Two copper blades grip a switch contact between them. Near each end a pin passes through both and lets a coil spring draw them together. Design that pin. Distances are from the middle plane between the blades.

- The blades are 4 mm thick with 4.2 mm holes, and their outer faces lie at 6.6 mm on each side.
- On one side a spring, 8.5 mm outside and 6.1 mm inside, stands on the blade. A steel guide with a 4.2 mm hole backs it, its outer face at 17.6 mm.
- The pin holds the far blade and the guide against 60 N, or 71 N when the blades spread by 0.8 mm. They must slide freely on it.
- Housing walls stand 30 mm away on the spring's side and 24 mm on the other.
- Both blades are at the same potential. The switch sits indoors.
- The pin must come out for cleaning, with simple tools.
- 120,000 are needed each year.

This pin is a small tie rod, loaded by its spring. A head holds one end and a bought clip in a groove holds the other, so each pin needs one loose fastener and comes apart again.

- The shank is 4 mm, which leaves 0.2 mm in the holes for the blades to slide.
- From the head to the clip's seat the stack measures 6.6 + 17.6 = 24.2 mm. The groove starts 0.05 mm short of that and is 0.65 mm wide for a 0.6 mm clip.
- The groove is 3.2 mm across. 71 N on its 8 mm2 is 9 MPa, so soft steel is ample.
- Beyond the groove 1.6 mm of shank backs the clip.
- The head is 7.5 x 1.6 mm, well over the 4.2 mm hole. It takes 5.5 mm of wire, or 1.4 diameters, which upsets in one blow.

At 120,000 a year cold heading wastes almost no steel, and the groove is rolled in. Zinc keeps off rust. A chamfered tip finds the holes.

The model, in FreeCAD:

```python
"""Contact pin. z = 0 is under the head, on the far blade's outer face, 6.6 mm from the middle plane between the blades; the shank points along -Z, toward the spring and the clip."""

import FreeCAD as App
import Part
from FreeCAD import Vector

BLADE_T = 4
BLADE_GAP = 5.2
BLADE_BACK = BLADE_GAP / 2 + BLADE_T
PIN_D = 4
PIN_HEAD_D, PIN_HEAD_H, PIN_TIP, PIN_EDGE = 7.5, 1.6, 1.6, 0.3
CLIP_GROOVE = 3.2
CLIP_T = 0.6
CLIP_PLAY = 0.05
CONTACT_SPRING = {"wire": 1.2, "outer": 8.5, "active_coils": 4, "free_length": 14.4, "fitted_length": 10}
GUIDE_T = 1
SEAT = -BLADE_BACK - CONTACT_SPRING["fitted_length"]
PIN_GRIP = BLADE_BACK - SEAT + GUIDE_T
PIN_L = PIN_GRIP + CLIP_T + PIN_TIP

head = Part.makeCylinder(PIN_HEAD_D / 2, PIN_HEAD_H)
shank = Part.makeCylinder(PIN_D / 2, PIN_L, Vector(0, 0, -PIN_L))
pin = head.fuse(shank).removeSplitter()

end_edges = [
    e for e in pin.Edges
    if abs(e.CenterOfMass.z + PIN_L) < 1e-4 or abs(e.CenterOfMass.z - PIN_HEAD_H) < 1e-4
]
pin = pin.makeChamfer(PIN_EDGE, end_edges)

groove_base = Vector(0, 0, -PIN_GRIP - CLIP_T)
groove = Part.makeCylinder(PIN_D, CLIP_T + CLIP_PLAY, groove_base)
groove = groove.cut(Part.makeCylinder(CLIP_GROOVE / 2, CLIP_T + CLIP_PLAY, groove_base))
pin = pin.cut(groove)

result = pin
Part.show(result)
```
